Carrier for the electronics of a mobile base, above its battery; 400 a year.
- Datum: x to the right and y forward from the base's centre, z up from the ground.
- It slides in from one side between two walls, 170 apart, that may be out by a millimetre. M4 screws come through them at x = ±100, z = 199.
- Boards: four M3 points each, at (42 ±55, ±65) and (-85 ±40, ±45), to stand clear of the tray.
- Two motor drivers, 380 g each, with M4 points at (±180 ±30, ±50).
- Door catches: M4 at (±229, ±18).
- Underneath, two battery guides 8 high: M4 at x = -189, -79 and 31, y = ±66. The battery's top is at z = 179 and needs 1 of play.
- Cables rise between the larger board and the right driver, x = 102 to 142.
- Room: x within ±242, top of the tray's edges below z = 208.

Battery, play and guides add up to 179 + 1 + 8, so the tray's underside lies at z = 188.

It is a channel of 2 mm 5052 aluminium, laser cut and bent, 476 long. The alloy bends without cracking and spreads the drivers' heat. The sides turn up by 18. They stiffen the long sheet and meet the wall screws at z = 199.

I make it 167 wide in the 170 space. The 1.5 on each side lets it slide in even if the walls are out, and slotted shims fill the gap, so that the screws don't pull the walls inward.

Clinch nuts serve every M4 point, because 2 mm is too thin to tap and nobody can hold a nut once the tray is in. The boards stand on pressed-in standoffs, 6 above the sheet. A slot of 32 x 122 at x = 123, edged with rubber, lets the cables up.

The model, in build123d:

```python
"""Tray."""

import functools
import math
from build123d import *

QUADRANTS = [(1, 1), (1, -1), (-1, -1), (-1, 1)]  # front right, rear right, rear left, front left
SIDES = (1, -1)
BAY_W = 170
TRAY_Z, TRAY_T, TRAY_L, TRAY_H, TRAY_SCREW_X, TRAY_PLAY = 188, 2, 476, 18, 100, 1.5  # shims take up the play
TRAY_SLOT_X, TRAY_SLOT_W, TRAY_SLOT_L = 123, 32, 122
TRAY_TOP, TRAY_SCREW_Z = TRAY_Z + TRAY_T, TRAY_Z + 11
SLIDE_X = -214
SLIDE_PITCH = 110
TOP_SLIDE_Y = 66
CATCH_X = 229
CATCH_PITCH = 36
DRIVER_X = 180
DRIVER_SCREWS = [(a * 30, b * 50) for a, b in QUADRANTS]
POWER_X, POWER_W, POWER_L = 42, 120, 140
CONTROL_X, CONTROL_W, CONTROL_L = -85, 90, 100
CLINCH = {4: (5.4, 7.9, 2), 6: (8.7, 11, 4)}  # shank, body, height
DOWN = (Align.CENTER, Align.CENTER, Align.MAX)


def outline(points):
    """A closed sketch. A third number rounds that corner or, if negative, chamfers it."""
    with BuildSketch() as sketch:
        area = sum(a[0] * b[1] - a[1] * b[0] for a, b in zip(points, points[1:] + points[:1]))
        Polygon(*[p[:2] for p in (points if area > 0 else points[::-1])], align=None)
        for x, y, size in (p for p in points if len(p) > 2):
            corner = sketch.vertices().sort_by_distance((x, y, 0))[0]
            fillet(corner, size) if size > 0 else chamfer(corner, -size)
    return sketch.sketch


def above(z):
    return Plane.XY.offset(z)


def facing_y(y):
    """A plane that looks along +Y; its x is -X and its y is Z."""
    return Plane((0, y, 0), x_dir=(-1, 0, 0), z_dir=(0, 1, 0))


def spots(plane, points):
    return [plane.location * Pos(*point) for point in points]


def holes(plane, points, d, depth):
    with Locations(*spots(plane, points)):
        Cylinder(d / 2, depth, align=DOWN, mode=Mode.SUBTRACT)


def rounded(width, height, radius, at=(0, 0)):
    with BuildSketch() as sketch:
        with Locations(at):
            SlotOverall(width, height) if 2 * radius == height else RectangleRounded(width, height, radius)
    return sketch.sketch


def mirrored(half):
    """The points of one half of an outline, and their mirror images across x = 0."""
    return half + [(-p[0], *p[1:]) for p in half[::-1]]


SLIDE_SCREWS, TOP_SLIDE_SHIFT = [(k - 1.5) * SLIDE_PITCH for k in range(3)], -TRAY_L / 2 - SLIDE_X  # the upper slides begin with the tray
TOP_SLIDE_NUTS = [(x + TOP_SLIDE_SHIFT, side * TOP_SLIDE_Y) for side in SIDES for x in SLIDE_SCREWS]
TRAY_NUTS = [(side * DRIVER_X + x, y) for side in SIDES for x, y in DRIVER_SCREWS] + [(a * CATCH_X, b * CATCH_PITCH / 2) for a, b in QUADRANTS]


def board_holes(width, length):
    return [(a * (width / 2 - 5), b * (length / 2 - 5)) for a, b in QUADRANTS]


STANDOFFS = [(at + x, y) for at, size in ((POWER_X, (POWER_W, POWER_L)), (CONTROL_X, (CONTROL_W, CONTROL_L))) for x, y in board_holes(*size)]


def channel_section(width, base, leg, t):
    """A bent channel whose web lies at base; a negative leg points down."""
    ty = math.copysign(t, leg)
    return outline(mirrored([(width / 2, base, 2 * t), (width / 2, base + leg), (width / 2 - t, base + leg), (width / 2 - t, base + ty, t)])[:4]
                   + [(t - width / 2, base + ty, t), (t - width / 2, base + leg), (-width / 2, base + leg), (-width / 2, base, 2 * t)])


@functools.cache
def make_tray():
    top = above(TRAY_TOP)
    with BuildPart() as tray:
        extrude(Plane.YZ * channel_section(BAY_W - 2 * TRAY_PLAY, TRAY_Z, TRAY_H, TRAY_T), TRAY_L / 2, both=True)
        extrude(top * rounded(TRAY_SLOT_W, TRAY_SLOT_L, 8, (TRAY_SLOT_X, 0)), -TRAY_T, mode=Mode.SUBTRACT)
        holes(top, STANDOFFS, 4.2, TRAY_T)
        holes(top, TRAY_NUTS + TOP_SLIDE_NUTS, CLINCH[4][0], TRAY_T)
        holes(facing_y(BAY_W), mirrored([(TRAY_SCREW_X, TRAY_SCREW_Z)]), CLINCH[4][0], 2 * BAY_W)
    return tray.part


result = make_tray()
```
